A sorting conveyor is driven by a 7 kg gearmotor that hangs by its base between the bed's two side plates and pulls a chain outside the rear one. The motor needs something to hang from.

Datum: motor shaft axis, midway between the side plates; y toward the rear.

- Side plates: 3 mm stainless, inner faces at y ±125 mm
- Motor base: faces up, 65 mm above the axis; four M8 threads, 20 mm deep, 90 mm apart along the conveyor and 70 mm apart in y, centred at y 68
- Chain: in the plane y 158, rising at 57° to the horizontal, pull 400 N, pitch 9.525 mm
- The motor can move 24 mm horizontally along the conveyor; this must take up two links of chain
- The bolts are tightened from above
- Wet room; 60 machines a year

A flat plate between the two sides is the shortest path for the load. It is 170 x 250 mm of 8 mm stainless 304, laser-cut only, and welded to both side plates, which it also ties together.

The motor bolts up against its underside through four slots, 9 mm wide with 24 mm of travel. Along the chain that gives 24 x cos 57° = 13 mm. Two links lengthen the loop by 19 mm, which is 9.5 mm between the wheels, so the travel is enough.

The chain lifts with 400 x sin 57° = 335 N, 55 mm outside the nearer bolt row. If all of that moment bent the plate across the slots, where 104 mm of width remains, the stress would be 18,400/1,109 = 17 MPa. Three times the running pull is still harmless.

The part in FreeCAD (millimetres):

```python
"""Motor shelf. z = 0 is its underside, 65 mm above the motor shaft axis."""

import FreeCAD as App
import Part
from FreeCAD import Vector

THICK = 3
BED_Y = 128
INSIDE_Y = BED_Y - THICK
GEARBOX_Y = INSIDE_Y - 2  # the gearmotor's face; it hangs by its base under a shelf
BASE_BOLTS, MOTOR_SHELF, CHAIN_TAKE_UP = (90, 70), (170, 2 * INSIDE_Y, 8), 24  # 13 along the chain, more than two links
BASE_Y = GEARBOX_Y - 55
SLOT_D = 9

length, width, height = MOTOR_SHELF
shelf = Part.makeBox(length, width, height, Vector(-length / 2, -width / 2, 0))

h, r = CHAIN_TAKE_UP / 2, SLOT_D / 2
outline = Part.Wire([
    Part.LineSegment(Vector(-h, -r, 0), Vector(h, -r, 0)).toShape(),
    Part.Arc(Vector(h, -r, 0), Vector(h + r, 0, 0), Vector(h, r, 0)).toShape(),
    Part.LineSegment(Vector(h, r, 0), Vector(-h, r, 0)).toShape(),
    Part.Arc(Vector(-h, r, 0), Vector(-h - r, 0, 0), Vector(-h, -r, 0)).toShape(),
])
slot = Part.Face(outline).extrude(Vector(0, 0, height + 2))

slots = [
    slot.translated(Vector(x, BASE_Y + y, -1))
    for x in (-BASE_BOLTS[0] / 2, BASE_BOLTS[0] / 2)
    for y in (-BASE_BOLTS[1] / 2, BASE_BOLTS[1] / 2)
]

result = shelf.cut(slots)
Part.show(result)
```
